Design the front half of a bale trailer's drawbar, which the buyer slides into the rear half and bolts up. All distances are forward from the axle.
- The rear half is a tube with a 52 mm square bore. Its mouth is at 1,025 mm, and it has upright holes for M10 bolts at 905 and 995 mm.
- The bought ball coupler fits a 50 mm square beam. Its channel runs from 1,878 to 2,023 mm, with upright M10 bolts at 1,903 and 1,993 mm, and its ball is at 2,112 mm.
- A winch frame's foot is clamped round the beam at 1,108 mm and must be able to grip it anywhere near there.
- While a bale is lifted, the ball holds the nose down with 1.8 kN.
- No packed piece may be longer than 1.6 m.
- 500 a year, for outdoor use.

The coupler fixes the outside at 50 mm square, so only the wall and the length are mine to choose.

The ball's 1.8 kN acts 1,087 mm from the mouth of the rear half: 1.96 kNm. A 5 mm wall in S355 gives 11.2 cm³ and 174 MPa there. The first bolt hole, 30 mm inside the mouth, weakens the top and bottom walls, and I reckon up to 186 MPa at that section. Both are well under 355.

The beam reaches 210 mm into the rear half. Over that length the moment becomes a pair of forces of about 9 kN; with half the overlap they would double.

That makes the beam 1,200 mm long, ending 22 mm beyond the front coupler bolt. It is sawn square and drilled through with four 11 mm holes. I leave the stretch under the winch frame's foot undrilled, because the moment is still high there.

CAD program (CadQuery, mm):

```python
"""Tow beam. Its rear end lies on x = 0, 815 mm forward of the axle; x runs forward, z up."""

import cadquery as cq

BOX_50 = (50, 50, 5, 8)  # w, h, wall, r
M10_HOLE = 11
TOW_BEAM = (BOX_50, 1200)  # section, length
BEAM_X = 815  # rear end of the tow beam inside the rear half, from the axle
BEAM_BOLT_X = (905, 995)
COUPLER_X, COUPLER_BOLT_X = 1878, (25, 115)

BEAM_HOLES = [x - BEAM_X for x in BEAM_BOLT_X] + [COUPLER_X + x - BEAM_X for x in COUPLER_BOLT_X]

section, length = TOW_BEAM
w, h, wall, r = section

bore = (
    cq.Workplane("YZ")
    .rect(w - 2 * wall, h - 2 * wall)
    .extrude(length)
    .edges("|X")
    .fillet(r - wall)
)
tube = (
    cq.Workplane("YZ")
    .rect(w, h)
    .extrude(length)
    .edges("|X")
    .fillet(r)
    .cut(bore)
)

# Cross holes at places along the tube, drilled through from its top face
holes = (
    cq.Workplane("XY")
    .pushPoints([(x, 0) for x in BEAM_HOLES])
    .circle(M10_HOLE / 2)
    .extrude(h / 2, both=True)
)

result = tube.cut(holes)
```
